Needed: the rotor that draws a pool robot's water through its filters and throws it upward, so that the jet presses the robot onto the floor.

Heights count from the motor shaft's tip, up positive.

- Flow: about 16 m³/h at 2,800 rpm, anticlockwise seen from above; the motor gives 0.27 N m.
- Shaft: 8 mm with one flat, 7 mm across, over the last 18 mm. An M4 thread in its end takes a 10 mm long screw.
- Duct: from -17.7 to +35 mm, with a grille on top. Its bore is at least 61 mm up to +1.5 mm, and narrows to 60.4 mm at the top.
- A seal housing ends at -20.5 mm.
- The owner clears hair and leaves from above; a dealer can replace it.
- Fine sand, chlorine.
- 100,000 a year.

Much flow at little pressure calls for an axial rotor. Three blades climb 15 mm over 96° each, or 56 mm per turn. At 2,800 rpm that moves 2.6 m/s through the 2,440 mm² between hub and blade tips: 23 m³/h without slip, which leaves a margin over 16. The real flow must be measured.

At 58 mm across, the blades clear the duct by about 1.5 mm. Measured along the axis they are about 3.5 mm thick at the hub and 1.6 mm at the tip; square to their faces, which climb at 48° at the hub and 17° at the tip, that is 2.3 mm and 1.5 mm. Three times 96° leaves gaps of 24°, so no blade covers another and two mould halves suffice. Glass-filled PP is stiff and unharmed by chlorine.

The hub is 16 mm across and 20 mm high. Its blind bore, 17 mm deep with a flat, takes the torque, and the 3 mm roof over it takes the screw. The blades are left-handed: turning anticlockwise they lift the water, and their drag tightens the screw.

The part in build123d (millimetres):

```python
"""Impeller. Left-handed: turning anticlockwise from above it throws the water up, and its drag tightens its screw. z = 0 lies on the hub's underside, 17 mm below the shaft's tip."""

import math
from build123d import *

DRAFT = 0.6  # degrees, on the deep moulded faces along a pull
LEAN = math.tan(math.radians(DRAFT))
SHUT_OFF = 3.5  # degrees, on edges where one half of a mould slides onto the other
SHUT_LEAN = math.tan(math.radians(SHUT_OFF))
Z = Vector(0, 0, 1)
PUMP_SHAFT = 8
PUMP_FLAT = 7
IMPELLER_D, HUB_D, HUB_H, HUB_BORE, BLADES, BLADE_ARC = 58, 16, 20, 17, 3, 96


def rod(at, way, d, length):
    return Solid.make_cylinder(d / 2, length, Plane(at, z_dir=way))


def peg(at, way, d, length, draft=DRAFT):
    """A boss or core pin, d across at its root."""
    return Solid.make_cone(d / 2, d / 2 - length * math.tan(math.radians(draft)), length, Plane(at, z_dir=way))


def blade_height(turn):
    return 2.5 + (HUB_H - 5) * turn / BLADE_ARC


sections, roots, r = [], [], HUB_D / 2
for k, reach in enumerate((0.8, 0.95, 1, 1, 1, 0.98, 0.9)):
    turn = BLADE_ARC * k / 6
    z, tip = blade_height(turn), reach * IMPELLER_D / 2
    sections.append(Wire.make_polygon([(r - 1.5, 0, z - 1.8), (tip, 0, z - 0.8), (tip, 0, z + 0.8), (r - 1.5, 0, z + 1.8)]).rotate(Axis.Z, -turn))
    foot = (1 - k / 3) * z * SHUT_LEAN  # the ends lean with the mould's parting
    roots.append(Wire.make_polygon([(r - 1, foot, 0), (r + 0.1, foot, 0), (r + 0.1 + 2 * z * LEAN, 0, z), (r - 1, 0, z)]).rotate(Axis.Z, -turn))  # under a blade the hub's draft runs the other way
with BuildPart() as impeller:
    add(peg((0, 0, 0), Z, HUB_D, HUB_H))
    with PolarLocations(0, BLADES):
        add(Solid.make_loft(sections).fuse(Solid.make_loft(roots)))
    with BuildSketch():
        Circle(PUMP_SHAFT / 2 + 0.22)
        with Locations((PUMP_FLAT - PUMP_SHAFT / 2 + 0.22, 0)):
            Rectangle(5, 10, align=(Align.MIN, Align.CENTER), mode=Mode.SUBTRACT)
    extrude(amount=HUB_BORE, taper=DRAFT, mode=Mode.SUBTRACT)
    add(rod((0, 0, HUB_BORE), Z, 4.4, HUB_H), mode=Mode.SUBTRACT)

result = impeller.part
```
